A skate's closing lever needs a bracket on the boot's cuff, 50,000 a year, that carries the lever's axis 7.3 mm above a flat pad; measured along the pad from below that axis, the cuff has 3.3 mm holes for 3 mm rivets, 5 mm in front and 12 mm behind. The lever straddles the bracket with cheeks 22.2 mm apart and turns on two 4 mm journals, one on each side, whose 6 mm heads lie inside the bracket with 16.6 mm between them, while a 15 mm wide strap runs in from the front and pulls with up to 200 N. The strap's 4 mm cross pin, as wide as the lever, swings at 11.9 mm from the axis, over the bracket from back to front, and must come to rest on it when the lever has opened by about 170 degrees; all this works in wet and grit.

The bracket needs two bearings with a free path for the strap between them, which a U of sheet steel gives. It is S355, 1.5 mm thick, stamped and bent in a progressive die, then chrome-plated against the wet.

Outside it is 21.8 mm wide, so the lever's cheeks pass with 0.2 mm on each side. The ears are 18.8 mm apart inside, and the journals' heads leave 16.6 mm of this for the 15 mm strap, 0.8 mm on each side. Each ear takes half the pull: 100 N on a 4 mm journal in 1.5 mm sheet is 17 MPa. The holes are 4.15 mm, so the journals turn freely.

The ears are rounded over the axis and rise only about 4.1 mm above it, well inside the pin's swing. Toward the front they slope down, and the opened lever's pin lands on that edge. The plate is 30 mm long and has two 3.15 mm rivet holes, well clear of the bends, whose inner radius is one thickness.

CAD program (CadQuery, mm):

```python
"""Lever base."""

import math

import cadquery as cq

SHEET, BEND_R = 1.5, 1.5
BEND = SHEET + BEND_R
BASE_W = 21.8
BASE_RIVETS = (-5, 12)
STUD_HOLE = 3.15
PIN_HOLE = 4.15
LEVER_Y = 7.3
BASE_NOSE = -12
BASE_TAIL = 18
EAR_TAIL = 4.3

front, side = BASE_NOSE, BASE_W / 2 - BEND

# Plate and ear of the lever base
plate = (
    cq.Workplane("XZ")
    .moveTo((front + BASE_TAIL) / 2, 0)
    .rect(BASE_TAIL - front, 2 * side)
    .pushPoints([(x, 0) for x in BASE_RIVETS])
    .circle(STUD_HOLE / 2)
    .extrude(-SHEET)
    .edges("|Y and >X")
    .fillet(2)
)

ear = (
    cq.Workplane("XY", origin=(0, 0, BASE_W / 2))
    .polyline([(front, BEND), (EAR_TAIL, BEND), (EAR_TAIL, 13.2), (front, 7.5)])
    .close()
    .moveTo(0, LEVER_Y)
    .circle(PIN_HOLE / 2)
    .extrude(-SHEET)
)
ear = ear.edges("|Z").edges("<X").edges(">Y").fillet(2.5)
ear = ear.edges("|Z").edges(">Y").fillet(4.3)

# Quarter bend between plate and ear
c45 = math.sqrt(0.5)
bend = (
    cq.Workplane("YZ", origin=(front, 0, 0))
    .moveTo(0, side)
    .threePointArc((BEND - BEND * c45, side + BEND * c45), (BEND, side + BEND))
    .lineTo(BEND, side + BEND_R)
    .threePointArc((BEND - BEND_R * c45, side + BEND_R * c45), (SHEET, side))
    .close()
    .extrude(EAR_TAIL - front)
)

# An ear bent square on each side
flank = ear.union(bend)
result = plate.union(flank).union(flank.mirror("XY"))
```
